This is the root fitting of a removable drone arm, for clockwise rotors; 600 a year, outdoors. z = 0 is the socket's mouth, positive outward, mm.

The socket is bored 34 H7, 48 deep, with an O-ring at -19. Two 4 mm pins at -27 stand 75° each side of the bottom, tips at radius 15.4. Sockets for the other rotors have them at 55°; there it must stop over 15 short. A hand-turned collar, bored 42.4, pulls it home by a shoulder at z = 3. The collar's lip, bored 35.3, reaches to z = 10, and a sprung ball in it at 6.5 needs something rough to ride on.

The arm tube starts at z = 22, bored 34 and narrowing 0.7 over 45. A connector, 27.9 across, sits from -35 to -23, with an M3 set screw from below at -29. Its wires run on into the tube. The joint bears 65 N m.

Nearly every surface is round and coaxial, so I turn it from 7075-T6 and mill only the grooves and cross holes. The spigot is 33.95 mm across and 45 long, with a 15° lead-in that won't cut the O-ring. At the mouth its section is about 1,500 mm³, so 65 N m gives 43 MPa.

Two grooves, 4.1 mm wide, run in from the end at 75° each side of the bottom and flare to 7 mm to find the pins. In a socket with pins at 55° the end face meets them 20 mm from home. On the way in the O-ring drags over both grooves, which end at z = -24, and over the set screw's hole. Sharp edges there would nick it, so they are rounded to 0.5 mm.

A 39.5 mm flange, 3 thick, takes the collar's pull. The neck behind it is turned to 34.6 mm, because knurling for the ball swells it to about 35, and the lip must still turn free. The tail follows the tube's taper with 0.1 mm for glue all round, and has a cross hole for pins. Inside, a 28 mm bore ends on a land that seats the connector; beyond it 30 mm is left for wires.

CAD program (CadQuery, mm):

```python
"""Arm plug CW. z = 0 is the socket's mouth, and +x points down."""

import math
import cadquery as cq

SPIGOT_D = 34
WAY_D = 30
RELIEF_D = 39.5
KEY_ANGLE = {"CCW": 55, "CW": 75}
KEY_L = 6
KEY_Z = -27
KEY_TIP_R = 15.4
KEY_GROOVE = 4.1
KEY_FLARE = (7, 4)
GROOVE_FLOOR_R = KEY_TIP_R - 0.3
EDGE_ROUND = 0.5  # on the edges that the O-ring drags over
LAND = 2
INSERT_D = 28
INSERT_Z = (-35, -23)
INSERT_SCREW_Z = -29
ARM_D, ARM_WALL, ARM_ROOT = (36, 30), 1, 22  # at the root and at the pod
NECK_KNURL_D, KNURL_SWELL = 35, 0.4
SPIGOT_L, SPIGOT_PLAY, SPIGOT_LEAD, PLUG_FLANGE, PLUG_NECK, TAIL_L = 45, 0.05, (2.5, 15), 3, NECK_KNURL_D - KNURL_SWELL, 45  # length and angle of the lead-in for the O-ring, as in ISO 3601-2
CROSS_PIN_D = 3
CROSS_PIN_Z = 46
ARM_L, ARM_END, GLUE_GAP = 415, 32, 0.1  # the last stretch is parallel
ARM_TAPER = ARM_L - ARM_END
ARM_BORE, ARM_SLOPE = [d - 2 * ARM_WALL for d in ARM_D], (ARM_D[0] - ARM_D[1]) / 2 / ARM_TAPER
TAIL_D = [ARM_BORE[0] - 2 * GLUE_GAP - 2 * ARM_SLOPE * z for z in (0, TAIL_L)]
SPIGOT_TIP = SPIGOT_D - SPIGOT_PLAY - 2 * SPIGOT_LEAD[0] * math.tan(math.radians(SPIGOT_LEAD[1]))
PLUG_OUTSIDE = [(SPIGOT_TIP, -SPIGOT_L), (SPIGOT_D - SPIGOT_PLAY, SPIGOT_LEAD[0] - SPIGOT_L), (SPIGOT_D - SPIGOT_PLAY, 0), (RELIEF_D, 0), (RELIEF_D, PLUG_FLANGE), (PLUG_NECK, PLUG_FLANGE),
                (PLUG_NECK, ARM_ROOT), (TAIL_D[0], ARM_ROOT), (TAIL_D[1], ARM_ROOT + TAIL_L, 0.5)]
PLUG_BORE = [(INSERT_D, -SPIGOT_L, 0.3), (INSERT_D, INSERT_Z[1]), (INSERT_D - LAND, INSERT_Z[1]), (INSERT_D - LAND, INSERT_Z[1] + LAND), (WAY_D, INSERT_Z[1] + LAND), (WAY_D, ARM_ROOT + TAIL_L, 0.3)]


def broken(profile, bore=False):
    """A turned outline with its chamfers written out as points."""
    points = [cq.Vector(p[0] / 2, p[1]) for p in profile]
    face = cq.Vector(1 if bore else -1, 0)
    around, out = [points[0] + face, *points, points[-1] + face], []
    for k, p in enumerate(profile):
        out += [points[k] + (around[k + n] - points[k]).normalized() * p[2] for n in (0, 2)] if len(p) > 2 else [points[k]]
    return [(2 * p.x, p.y) for p in out]


def key_groove():
    """Runs along x from the spigot's end."""
    (mouth, flare), length = KEY_FLARE, SPIGOT_L + KEY_Z + 1
    return (
        cq.Workplane(GROOVE_PLANE)
        .moveTo(0, mouth / 2)
        .threePointArc((-mouth / 2, 0), (0, -mouth / 2))
        .lineTo(flare, -KEY_GROOVE / 2)
        .lineTo(length, -KEY_GROOVE / 2)
        .threePointArc((length + KEY_GROOVE / 2, 0), (length, KEY_GROOVE / 2))
        .lineTo(flare, KEY_GROOVE / 2)
        .close()
        .extrude(KEY_L)
    )


GROOVE_PLANE = cq.Plane(origin=(GROOVE_FLOOR_R, 0, -SPIGOT_L), xDir=(0, 0, 1), normal=(1, 0, 0))


def meets_seal(edge):
    """Whether an edge lies on the spigot's outside, below the seam that the turned body has on top."""
    middle = edge.positionAt(0.5)
    return middle.z < 0 < middle.x and math.hypot(middle.x, middle.y) > SPIGOT_TIP / 2


def arm_plug(hand):
    section = broken(PLUG_OUTSIDE) + broken(PLUG_BORE, True)[::-1]
    # from the top, so that its seam is clear of the cuts
    plug = cq.Workplane("XZ").polyline([(-d / 2, z) for d, z in section]).close().revolve(360, (0, 0, 0), (0, 1, 0))
    for side in (-1, 1):
        plug = plug.cut(key_groove().rotate((0, 0, 0), (0, 0, 1), side * KEY_ANGLE[hand]))
    plug = plug.cut(cq.Workplane("YZ", origin=(0, 0, INSERT_SCREW_Z)).circle(1.5).extrude(SPIGOT_D))
    plug = plug.cut(cq.Workplane("XZ", origin=(0, 0, CROSS_PIN_Z)).circle(CROSS_PIN_D / 2 - 0.01).extrude(ARM_D[0] / 2, both=True))
    # The grooves' and the set screw hole's edges; the circles are the turned ones
    return plug.edges().filter(lambda e: e.geomType() != "CIRCLE" and meets_seal(e)).fillet(EDGE_ROUND)


result = arm_plug("CW")
```
